Live bars in a panelboard are stacked on a steel bolt, with insulators between them. This insulator keeps two neighbouring bars apart; two of them follow each other in every stack.

- The bars' facing sides are 75 mm apart. Each bar is 6 mm thick and has a 20 mm hole.
- The earthed bolt, 9.5 mm thick, runs through the whole stack and clamps it.
- The insulator before the first bar sends a spigot through it: 19.6 mm thick at its root and 19.0 mm at its tip, 28 mm long from the bar's near side. The insulator after the last bar has a socket, 19.9 mm wide at its mouth and 19.4 mm at its floor, and 23 mm deep.
- Over any surface, live metal must be 25.4 mm or more from the bolt and 50.8 mm from the next phase. There are 480 V between phases.
- A short circuit presses a bar against the insulator with 0.7 kN.
- The clamping must not slacken on warm bars, in 40 °C air, beside a compressor.
- 18,000 a year.

The weak spot is the bar's hole, where live metal comes within a few millimetres of an earthed bolt. A plain tube would leave an open joint there. So this insulator has a socket at one end and a spigot at the other, and each spigot passes the bar and nests in the next socket.

The spigot is 28 mm long. Past the 6 mm bar, 22 mm of it lies in the socket. A surface path to the bolt runs along those 22 mm and then 3.7 mm across the spigot's end, 25.7 mm in all. The socket is 23 mm deep, so the spigot never bottoms and the clamping force goes through the bars.

Between the phases the outside gives 75 mm of surface. The body is 38 mm thick. At its socket end a ring of about 770 mm² meets the bar, and 700 / 770 = 0.9 MPa is little.

I mould it in BMC, a glass-filled polyester that doesn't soften on a warm bar, so the bolt stays tight. The mould parts at the body's mid-length, where a low rib runs round, and the outer walls taper both ways from there. The bore tapers both ways from 51.5 mm above the socket end, where the two core pins meet.

The model, in build123d:

```python
"""Bus spacer."""

import math
from build123d import *

DRAFT = 0.6
CLEAR_38 = 10.5
PHASE_PITCH = 81
BAR_T = 6
BUS_SPACER = PHASE_PITCH - BAR_T
SPACER_D = 38
SPIGOT_D = 19.6
SPIGOT_L = 28
SPACER_RIB = (2, 8)


class Outline(BaseSketchObject):
    """A polygon through (x, y) or (x, y, corner radius)."""

    def __init__(self, *corners, mode=Mode.ADD):
        face = Face(Wire.make_polygon([c[:2] for c in corners]))
        if face.normal_at().Z < 0:
            face = Face(Wire.make_polygon([c[:2] for c in reversed(corners)]))
        for x, y, r in (c for c in corners if len(c) == 3):
            face = face.fillet_2d(r, [face.vertices().sort_by_distance((x, y, 0))[0]])
        super().__init__(face, mode=mode)


length = BUS_SPACER
socket = True
spigot = True

lean, r, bore, mid = math.tan(math.radians(DRAFT)), SPACER_D / 2, CLEAR_38 / 2, length / 2
end, nest = length + SPIGOT_L * spigot, SPIGOT_L - BAR_T + 1
crest, root = r + SPACER_RIB[0], mid - SPACER_RIB[1] / 2
lower = [(r - mid * lean, 0), (r, root), (crest - 0.2, root + 0.5)]
outside = [*lower, (crest, mid), *((x, length - z) for x, z in reversed(lower))]
nose = [(SPIGOT_D / 2, length), (SPIGOT_D / 2 - SPIGOT_L * lean, end)] if spigot else []
mouth = [(bore + (end / 2 - nest) * lean, nest), (SPIGOT_D / 2 + 0.15 - nest * lean, nest), (SPIGOT_D / 2 + 0.15, 0)] if socket else [(bore + end / 2 * lean, 0)]
with BuildPart() as insulator:
    with BuildSketch(Plane.XZ):
        Outline(*outside, *nose, (bore + end / 2 * lean, end), (bore, end / 2), *mouth)
    revolve(axis=Axis.Z)

result = insulator.part
```
